A steel plate 4 mm thick carries the plugs of a robot and closes a window in its cast base; this part keeps coolant out between them at IP67, and must survive the plate being taken off to change a battery. Plate and window share a centre: the plate is 78 by 150 mm with 12 mm corners, the window 56 by 126 mm with 8 mm corners, and eight M4 screws pass at x = ±32.5, y = ±22 and ±66. The faces stand 1 mm apart when screwed up, and 3,000 a year are needed.

Nitrile stands oil and coolant, and a steel-rule die cuts the whole outline and all holes in one stroke. The sheet is 1.25 mm thick, so closing it to 1 mm squeezes it by a fifth.

The outline follows the plate and the opening follows the window, which gives lands 11 and 12 mm wide. The holes are 4.5 mm for M4.

At the four middle screws only 2.25 mm of rubber would remain between hole and opening, and a strip that thin tears when the gasket is lifted off. There the edge bulges about 1 mm into the window and keeps 3.2 mm round the hole. The bulge itself isn't pinched, so the seal at these points still rests on the 2.25 mm. The corner screws lie far enough from the window to need none.

The model, in build123d:

```python
"""Connector gasket."""

from build123d import *

CLEARANCE = {3: 3.4, 4: 4.5, 5: 5.5, 6: 6.6, 8: 9}


def grid(xs, ys):
    return [(x, y) for k, x in enumerate(xs) for y in ys[::-1 if k % 2 else 1]]


GASKET_SHEET = 1.25
PANEL = (78, 150, 12)
PANEL_WINDOW = (56, 126, 8)
PANEL_SCREWS = grid((-32.5, 32.5), (-66, -22, 22, 66))


def oblong(wide, high, radius, inset=0):
    with BuildSketch() as outline:
        RectangleRounded(wide - 2 * inset, high - 2 * inset, radius - inset)
    return outline.wire()


outside = oblong(*PANEL)
inside = oblong(*PANEL_WINDOW)
screws = PANEL_SCREWS
m = 4

with BuildPart() as sheet:
    with BuildSketch() as opening:
        add(Face(inside))
        with Locations(*screws):
            Circle(CLEARANCE[m] / 2 + 3.2, mode=Mode.SUBTRACT)
    extrude(Face(outside), amount=GASKET_SHEET, dir=(0, 0, 1))
    extrude(opening.sketch.faces().sort_by(SortBy.AREA)[-1], amount=GASKET_SHEET, dir=(0, 0, 1), mode=Mode.SUBTRACT)
    with Locations(*screws):
        Hole(CLEARANCE[m] / 2)

result = sheet.part
```
